In an oil-filled robot gear train, 1,500 of these a year take the drive from an idler and pass it to a hollow pinion shaft at up to 120 rpm, with 69 N m steady and 139 N m at peak. The idler has 24 teeth of module 1.5 and 25° pressure angle, stands 70.5 mm from the shaft's axis and turns 2.92 times as fast; the shaft offers its own 17 teeth (module 2.5, 25°, shift +0.3, root 37.75 mm), turned down to 45 mm beyond a shoulder where the full 49 mm teeth end. From that shoulder there are 11.3 mm to the cover, and the screw heads of the neighbouring gear, which turn with it, come to 57.5 mm from the axis.

The ratio and centre distance call for 70 teeth. The tip circle is then 108 mm and passes the screw heads by 3.5 mm.

The blank is turned from 16MnCr5, broached, hobbed and case-hardened. The teeth run as hardened; only the seating face is ground, since it sets the wheel square on the shoulder.

The bore is broached to the shaft's own tooth form, with 0.05 mm on each flank that retaining compound fills. No key is needed. The spline overlaps by 3 mm on 17 teeth over a width of 10.5 mm, so 139 N m at 21 mm radius presses the flanks with about 12 MPa.

The width of 10.5 mm leaves 0.8 mm under the cover. Eight 14 mm holes on a 73 mm circle save 0.1 kg, and 7 mm of metal remains both under the teeth and round the bore.

CAD program (build123d, mm):

```python
"""Intermediate wheel. Retaining compound fills the spline's play."""

import math
from build123d import *

SLIP = 0.04


def circle(radius, angles, centre=(0, 0)):
    return [(centre[0] + radius * math.cos(math.radians(a)), centre[1] + radius * math.sin(math.radians(a))) for a in angles]


SPUR_PRESSURE = 25
SPUR_M = 1.5
WHEEL_Z = 70
LAST_M = 2.5
PINION_Z = 17
LAST_SHIFT = 0.3
BACKLASH = 0.015  # taken off each gear; the flanks run as hardened, since the shop grinds no teeth
WHEEL_W = 10.5
WHEEL_SEAT_D = 45
WHEEL_BORE = 39
SPLINE_PLAY = 0.05
WHEEL_HOLES, WHEEL_HOLE_D = circle(36.5, range(0, 360, 45)), 14


def contour(*corners):
    """Radius and height round a turned section, from its corners: diameter, height and, where it has one, a chamfer."""
    points = [Vector(c[0] / 2, c[1]) for c in corners]
    out = []
    for k, (corner, here) in enumerate(zip(corners, points)):
        beside = (points[k - 1], points[(k + 1) % len(points)])
        out += [here + (p - here).normalized() * corner[2] for p in beside] if len(corner) > 2 else [here]
    return [(round(p.X, 4), round(p.Y, 4)) for p in out]


def section(points):
    return Face(Wire.make_polygon([(r, 0, z) for r, z in points]))


def sink(places, points):
    """Cuts a turned hollow at each place; the places lie on the work plane of the caller."""
    with Locations(*places):
        add(Solid.revolve(section(points), 360, Axis.Z), mode=Mode.SUBTRACT)


def bored(d, depth, above=1, lead_in=0):
    mouth = [(d + 2 * lead_in, above), (d + 2 * lead_in, 0), (d, -lead_in)] if lead_in else [(d, above)]
    return contour((0, above), *mouth, (d, -depth), (0, -depth))


def involute(angle):
    return math.tan(angle) - angle


def half_tooth(module, teeth, pressure, thickening, radius):
    """Half the angle that a tooth takes up at this radius."""
    base = module * teeth / 2 * math.cos(pressure)
    return (math.pi / 2 + thickening - BACKLASH / module) / teeth + involute(pressure) - involute(math.acos(min(base / radius, 1)))


def tip_d(module, teeth, shift=0):
    return module * (teeth + 2 + 2 * shift)


def gear_outline(module, teeth, shift=0, play=0):
    """A spur gear with round roots and a tooth on +x; play is added on each flank."""
    tip = tip_d(module, teeth, shift) / 2
    root, pitch, pressure = tip - 2.25 * module, 2 * math.pi / teeth, math.radians(SPUR_PRESSURE)
    foot = max(module * teeth / 2 * math.cos(pressure), root + 0.15 * module)
    radii = [foot + (tip - foot) * share for share in (0, 0.15, 0.4, 0.7, 1)]
    flank = [(r, half_tooth(module, teeth, pressure, 2 * shift * math.tan(pressure) + 2 * play / module / math.cos(pressure), r)) for r in radii]
    edges = []
    for k in range(teeth):
        at = lambda r, angle: Vector(r * math.cos(k * pitch + angle), r * math.sin(k * pitch + angle))
        rising, falling = [at(r, -a) for r, a in flank], [at(r, a) for r, a in flank[::-1]]
        edges += [Edge.make_spline(rising), Edge.make_line(rising[-1], falling[0]), Edge.make_spline(falling),
                  Edge.make_three_point_arc(falling[-1], at(root, pitch / 2), at(foot, pitch - flank[0][1]))]
    return Face(Wire(edges))


def add_teeth(module, teeth, low, high, shift=0):
    extrude(Plane.XY.offset(low) * gear_outline(module, teeth, shift), amount=high - low, dir=(0, 0, 1))


def wheel_spline():
    with BuildSketch() as spline:
        add(gear_outline(LAST_M, PINION_Z, LAST_SHIFT, SPLINE_PLAY))
        Circle((WHEEL_SEAT_D + SLIP) / 2, mode=Mode.INTERSECT)
        Circle(WHEEL_BORE / 2)
    return spline.face()


with BuildPart() as wheel:
    add_teeth(SPUR_M, WHEEL_Z, 0, WHEEL_W)
    extrude(wheel_spline(), amount=WHEEL_W, dir=(0, 0, 1), mode=Mode.SUBTRACT)
    sink([(*p, WHEEL_W) for p in WHEEL_HOLES], bored(WHEEL_HOLE_D, WHEEL_W))

result = wheel.part
```
